200 a year, two per aircraft: the link between a servo arm and an elevon horn, out in the airstream and rain under the wing.

The two pins it connects stand 62.2 mm apart. On each sits a bought steel clevis with an M2 thread. The thread opens 16 mm from the pin, towards the other clevis, and is 6.5 mm deep. A locknut 1.6 mm thick goes against each clevis. The length must be adjustable when the elevon is set to neutral.

Both levers are 14 mm long, stand 4 degrees off square to the link at neutral, and swing 25 degrees each way. The elevon needs 0.13 N m at most, but a jammed elevon lets the servo push with its full 0.5 N m. The link mustn't buckle then.

At full throw the lever shrinks to about 12.2 mm. The air load is then 0.13 / 0.0122 = 11 N, and a stalled servo pushes with 0.5 / 0.0122 = 41 N.

A straight 2 mm rod of stainless steel 304 does the job. Its diameter is that of an M2 thread, so both ends can be threaded without a step, and it needs no coating against rain. It comes from wire, straightened and cut to length, with no bends: any bend would turn the push into bending.

The length is 40 mm. With 5 mm in each clevis that gives 40 + 2 x 11 = 62 mm between pins, and the threads take up the rest.

For buckling I count only the thread's root of 1.5 mm over the whole 62 mm. That still holds π² x 193,000 x 0.25 / 62² = about 120 N, three times the stalled servo's push.

The model, in build123d:

```python
"""Pushrod."""

import math
from bisect import bisect
from build123d import *

SEAM = 185
TIP = 765
LEADING = [(0, -20), (14, -15), (35, 0), (61, 25), (85, 53), (108, 79), (132, 102), (156, 122), (SEAM, 144), (TIP, 543)]
TRAILING = [(0, 566), (30, 562), (63, 552), (96, 539), (128, 527), (160, 519), (190, 516), (226, 518), (260, 525), (300, 536), (TIP, 677)]
HALF_DEPTH = [(0, 51), (22, 48.5), (48, 42.5), (80, 34.5), (115, 27), (150, 22), (SEAM, 19.5), (TIP, 6.5)]
CAMBER = [(0, -4), (70, -1.5), (130, 3), (SEAM, 4.5), (TIP, 1.5)]
NOSE_DROP = [(0, 0), (110, 0), (SEAM, -1), (TIP, -18.5)]  # anhedral and 3 degrees of washout
TAIL_DROP = [(0, 0), (110, 0), (SEAM, -0.7), (TIP, -11.5)]
REFLEX = [(0, 4.1), (60, 3.7), (110, 3.4), (SEAM, 3.6), (TIP, 2.3)]  # how far the mean line sags at two thirds of the chord
CAMBER_END = 0.82  # the share of the chord where the camber dies out
SKIN = 0.55
GLUE = 0.15
HINGE_AT = 0.78
ELEVON_IN = 345
ELEVON_OUT = 714
HORN_X = 390
ARM_LENGTH = 14
ROD_SPAN = 62
SERVO_RISE = 4.5
CLEVIS_LENGTH = 16
ROD_DEPTH = 5


def faired(rows):
    """A smooth curve through the rows: level on the centre line, straight between the last two."""
    xs, ys = zip(*rows[:-1])
    run = (rows[-1][1] - ys[-1]) / (rows[-1][0] - xs[-1])
    slopes = [0.0] * (len(xs) - 1) + [run]
    for _ in range(50):
        for i in range(1, len(xs) - 1):
            a, b = xs[i] - xs[i - 1], xs[i + 1] - xs[i]
            slopes[i] = (3 * (b * (ys[i] - ys[i - 1]) / a + a * (ys[i + 1] - ys[i]) / b) - b * slopes[i - 1] - a * slopes[i + 1]) / (2 * (a + b))

    def value(x):
        x = abs(x)
        if x >= xs[-1]:
            return ys[-1] + run * (x - xs[-1])
        i = bisect(xs, x) - 1
        h = xs[i + 1] - xs[i]
        t = (x - xs[i]) / h
        return (1 - t) ** 2 * ((1 + 2 * t) * ys[i] + t * h * slopes[i]) + t * t * ((3 - 2 * t) * ys[i + 1] + (t - 1) * h * slopes[i + 1])
    return value


leading, trailing, half_depth, camber, reflex, nose_drop, tail_drop = map(faired, (LEADING, TRAILING, HALF_DEPTH, CAMBER, REFLEX, NOSE_DROP, TAIL_DROP))


def fullness(s):
    return 2.6 * math.sqrt(s) * (1 - s)


def mould(x, s, side):
    """The mould line at the share s of the chord: side 1 above, -1 below, 0 the mean line."""
    length = trailing(x) - leading(x)
    mean = nose_drop(x) + (tail_drop(x) - nose_drop(x)) * s + s * (1 - s) * (camber(x) * 9.2 * (CAMBER_END - s) - reflex(x) * 6.75 * s)
    return Vector(x, leading(x) + length * s, mean + side * (GLUE / 2 + half_depth(x) * fullness(s)))


def hinge_point(x):
    return mould(x, HINGE_AT, -1) - Vector(0, 0, SKIN)


HINGE_WAY = (hinge_point(ELEVON_OUT) - hinge_point(ELEVON_IN)).normalized()
HINGE_AFT = Vector(0, 0, 1).cross(HINGE_WAY).normalized()
HINGE_UP = HINGE_WAY.cross(HINGE_AFT)
LINK = Plane(hinge_point(HORN_X), x_dir=HINGE_WAY, z_dir=HINGE_UP)  # x along the hinge, y aft, z up
ARM_PIN, HORN_PIN = (LINK.from_local_coords((0, aft, up - ARM_LENGTH)) for aft, up in ((-ROD_SPAN, SERVO_RISE), (0, 0)))
ROD_LENGTH = (HORN_PIN - ARM_PIN).length - 2 * (CLEVIS_LENGTH - ROD_DEPTH)

with BuildPart() as rod:
    Cylinder(1, round(ROD_LENGTH), rotation=(0, 90, 0))

result = rod.part
```
